A ball screw in a leg exoskeleton's actuator is held at its gear end by two angular contact bearings, 6 x 17 x 6 mm each, and this part holds their outer rings in the gear housing. Measured from the housing's flat underside, the housing has a 20 mm bore that runs 5.5 mm up to a shoulder with a 14 mm opening; its floor is 8 mm thick and can take screws from above. The bearings stack down from that shoulder without play, and the 8 mm screw leaves below. Thrust reaches 1,128 N both ways. A stop ring, 24 mm outside, 12 mm inside and 5 mm thick, sits underneath with its free face 13 mm below the underside, and takes the same force. Four 6 mm rods stand on a 30 mm square round the axis. Use is indoors and dry; 20 are needed a year.

The bearings must be clamped endways and stay true to the housing bore. I mill the part from 6061-T6, with spigot and 17 mm bore cut in one set-up so that they share an axis.

The spigot is 19.96 mm across. Its end stops 0.3 mm short of the shoulder and the flange 0.2 mm short of the housing, so the screws squeeze the bearing rings before any faces meet. A 1.5 mm lip with a 14 mm opening supports the lower ring and clears the screw.

The flange is 25 mm square, which leaves 2.2 mm to the rods at its rounded corners. Four M3 threads on an 18 mm square take screws from above. When the ball screw pulls down, each carries 1,128 / 4 = 282 N. The flange's lower face lies 8 mm below the housing, where the 5 mm stop ring is glued on.

The part in build123d (millimetres):

```python
"""Bearing cartridge. Flange and spigot stand clear of the housing, so the screws clamp the outer rings."""

from build123d import *

LEAD_IN, PLAY, CLAMP_GAP = 0.3, 0.04, 0.2  # the gap lets screws clamp a bearing ring before the faces meet


def four(x, y, centre=0):
    return [(centre + i * x, j * y) for i, j in ((1, 1), (-1, 1), (-1, -1), (1, -1))]


FLOOR = 8
THRUST_BEARING = (6, 17, 6)
CARTRIDGE, CARTRIDGE_R, CARTRIDGE_H, CARTRIDGE_SPIGOT, THRUST_LIP, THRUST_LIP_D = 25, 4, 8, 20, 2.5, 14
THRUST_TOP = FLOOR - THRUST_LIP
THRUST_BOTTOM = THRUST_TOP - 2 * THRUST_BEARING[2]
CARTRIDGE_SCREWS = four(9, 9)
UP = (0, 0, 1)
DOWN = (0, 0, -1)
BASE = (Align.CENTER, Align.CENTER, Align.MIN)


def level(points, z):
    return [(x, y, z) for x, y in points]


def holes(mouths, way, d, depth):
    with Locations(*[Plane(mouth, z_dir=way) for mouth in mouths]):
        Cylinder(d / 2, depth, align=BASE, mode=Mode.SUBTRACT)


def countersinks(mouths, way, d, depth):
    with Locations(*[Plane(mouth, z_dir=way) for mouth in mouths]):
        Cone(d / 2, d / 2 - depth, depth, align=BASE, mode=Mode.SUBTRACT)


def seats(mouths, way, d, depth):
    """Bores that fit, with their lead-in."""
    holes(mouths, way, d, depth)
    countersinks(mouths, way, d + 2 * LEAD_IN, 2 * LEAD_IN)


def step(d, z0, z1, lead=()):
    """One diameter of a turned piece; lead names the ends that are chamfered."""
    low, high = LEAD_IN * (z0 in lead), LEAD_IN * (z1 in lead)
    outline = [(0, z0), (d / 2 - low, z0), (d / 2, z0 + low), (d / 2, z1 - high), (d / 2 - high, z1), (0, z1)]
    with BuildSketch(Plane.XZ) as half:
        Polygon(*dict.fromkeys(outline), align=None)
    revolve(half.sketch, Axis.Z)


top = THRUST_TOP - LEAD_IN
with BuildPart() as part:
    with BuildSketch(Plane.XY.offset(-CARTRIDGE_H)):
        RectangleRounded(CARTRIDGE, CARTRIDGE, CARTRIDGE_R)
    extrude(amount=CARTRIDGE_H - CLAMP_GAP)
    step(CARTRIDGE_SPIGOT - PLAY, -CLAMP_GAP, top, [top])
    seats([(0, 0, top)], DOWN, THRUST_BEARING[1], top - THRUST_BOTTOM)
    holes([(0, 0, -CARTRIDGE_H)], UP, THRUST_LIP_D, CARTRIDGE_H)
    holes(level(CARTRIDGE_SCREWS, 0), DOWN, 3, CARTRIDGE_H)

result = part.part
```
